This is the right side member of a washing drone's frame. Datum: its middle, u forward, w up.

1. Arm seats bolt to its outer face and crossmembers to its inner face, 30 mm apart: M8 at u ±258 and ±358, w ±19.5. Cables cross at u ±304 through 50 × 22 mm.
2. Vertical M6 screws for legs and decks: u ±277 and ±339, 6 mm inboard of the middle.
3. M5 for arm rests, outside: (85.6, 13.7), (126.7, 22.5) and both points with signs reversed. M5 for a battery guide, inside: (−231.6, −17.7), (−225.9, 14.8). M4 for an aerial, inside: (212, −18).
4. Tank seat on top: 4 mm rivets at u −30 and −86, 14 mm apart across.
5. Bending 421 N m at mid-length.
6. Leads run lengthwise inside. Solid fillers at the M8 bolts and 10 mm sleeves on the M5 and M4 bolts are made to suit.
7. Wet service; 300 a year.

The member must be stiff in bending and hollow for leads, so I take 6061-T6 box, 60 × 30 × 2, sawn to 746 mm. That leaves 15 mm beyond the last M8 centres.

The weakest place at mid-length is the top wall with two rivet holes abreast. The modulus there is 4.5 cm³, so 421 N m gives 93 MPa against about 240 at yield.

The bolt holes and both cable slots are milled from one face, straight through. The sleeves need a 10.2 mm hole, but in one wall only: the outer one for the arm rests, the inner one for guide and aerial. Each fitting then covers the larger hole, and the sleeve bears on the opposite wall. The rivet holes go through the top wall alone. Anodising protects the member against water and near-neutral detergent, about pH 4 to 8.5. Alkaline cleaners dissolve it, so they must be rinsed off after each job.

The model, in build123d:

```python
"""Right rail."""

from math import cos, radians, sin, tan
from build123d import *

RAIL_Z, RAIL_SLOPE = 551, 10
RAIL_END, RAIL_H, RAIL_W, RAIL_WALL, RAIL_V = 373, 60, 30, 2, 175
RAIL_OUT = RAIL_V + RAIL_W / 2
RAIL_TOP = RAIL_H / 2
SEAT_BOLT_U, SEAT_BOLT_W = (258, 358), 19.5
CABLE_SLOT_U = 304
CABLE_SLOT_L = 50
CABLE_SLOT_H = 22
LEG_U, LEG_V, LEG_SCREW = sum(SEAT_BOLT_U) / 2, 169, 31
UPRIGHT_SCREW_U = (LEG_U - LEG_SCREW, LEG_U + LEG_SCREW)
REST_U = 110
REST_BOLT_X = 21
REST_BOLT_Z = 18.5
TANK_SEAT_U = -58
TANK_SEAT_RIVET = (28, 7)
RIVET_HOLE = 4.1
AERIAL_U, AERIAL_W = 212, -18
ARM_DROOP = 12
BATTERY_X = -225
GUIDE_BOLT = (-18, 15)
CLEAR = {3: 3.4, 4: 4.5, 5: 5.5, 6: 6.6, 8: 9}
DOWN = (Align.CENTER, Align.CENTER, Align.MAX)


def facing(origin, z, x=None):
    return Location(Plane(origin, x_dir=x, z_dir=z))


def bore(places, d, depth):
    """Through or flat-bottomed holes, down the -z of each place."""
    with Locations(*places):
        Cylinder(d / 2, depth, align=DOWN, mode=Mode.SUBTRACT)


def on(points, z):
    return [Pos(x, y, z) for x, y in points]


def grid(x, y):
    return [(i * x, j * y) for i in (-1, 1) for j in (-1, 1)]


FRAME = Location((0, 0, RAIL_Z), (0, -RAIL_SLOPE, 0))
CORNERS = [(1, -1), (1, 1), (-1, 1), (-1, -1)]
RESTS = [facing((e * REST_U, s * RAIL_OUT, 0), (-e * sin(radians(ARM_DROOP)), 0, e * cos(radians(ARM_DROOP))), (e * s * cos(radians(ARM_DROOP)), 0, e * s * sin(radians(ARM_DROOP)))) for e, s in CORNERS]
REST_BOLTS = [(rest * Pos(x, 0, REST_BOLT_Z)).position for rest in RESTS for x in (-REST_BOLT_X, REST_BOLT_X)]
GUIDE_BOLT_Z = [RAIL_Z + BATTERY_X * tan(radians(RAIL_SLOPE)) + z for z in GUIDE_BOLT]
GUIDE_BOLTS = [(FRAME.inverse() * Pos(BATTERY_X, 0, z)).position for z in GUIDE_BOLT_Z]
RAIL_HOLES = [(e * u, s * SEAT_BOLT_W, CLEAR[8]) for e in (1, -1) for u in SEAT_BOLT_U for s in (1, -1)]
RAIL_HOLES += [(p.X, p.Z, CLEAR[5]) for p in REST_BOLTS[:2] + REST_BOLTS[4:6] + GUIDE_BOLTS] + [(AERIAL_U, AERIAL_W, CLEAR[4])]
RAIL_SLEEVE_HOLE = 10.2
RAIL_SLEEVES = [(p.X, p.Z, 1) for p in REST_BOLTS[:2] + REST_BOLTS[4:6]] + [(p.X, p.Z, -1) for p in GUIDE_BOLTS] + [(AERIAL_U, AERIAL_W, -1)]
RAIL_SLEEVE_HOLES = [facing((u, wall * RAIL_W / 2, w), (0, wall, 0)) for u, w, wall in RAIL_SLEEVES]
RAIL_UPRIGHTS = on([(e * u, LEG_V - RAIL_V) for e in (1, -1) for u in UPRIGHT_SCREW_U], RAIL_TOP)
RAIL_RIVETS = on([(TANK_SEAT_U + x, y) for x, y in grid(*TANK_SEAT_RIVET)], RAIL_TOP)


def make_left_rail():
    with BuildPart() as rail:
        with BuildSketch(Plane.YZ):
            RectangleRounded(RAIL_W, RAIL_H, RAIL_WALL)
            Rectangle(RAIL_W - 2 * RAIL_WALL, RAIL_H - 2 * RAIL_WALL, mode=Mode.SUBTRACT)
        extrude(amount=RAIL_END, both=True)
        with BuildSketch(Plane.XZ):
            for u, w, d in RAIL_HOLES:
                with Locations((u, w)):
                    Circle(d / 2)
            with Locations((CABLE_SLOT_U, 0), (-CABLE_SLOT_U, 0)):
                SlotOverall(CABLE_SLOT_L, CABLE_SLOT_H)
        extrude(amount=RAIL_W, both=True, mode=Mode.SUBTRACT)
        bore(RAIL_UPRIGHTS, CLEAR[6], RAIL_H)
        bore(RAIL_RIVETS, RIVET_HOLE, RAIL_WALL)
        bore(RAIL_SLEEVE_HOLES, RAIL_SLEEVE_HOLE, RAIL_WALL)
    return rail.part


with BuildPart() as rail:
    add(make_left_rail())
    mirror(about=Plane.XZ, mode=Mode.REPLACE)

result = rail.part
```
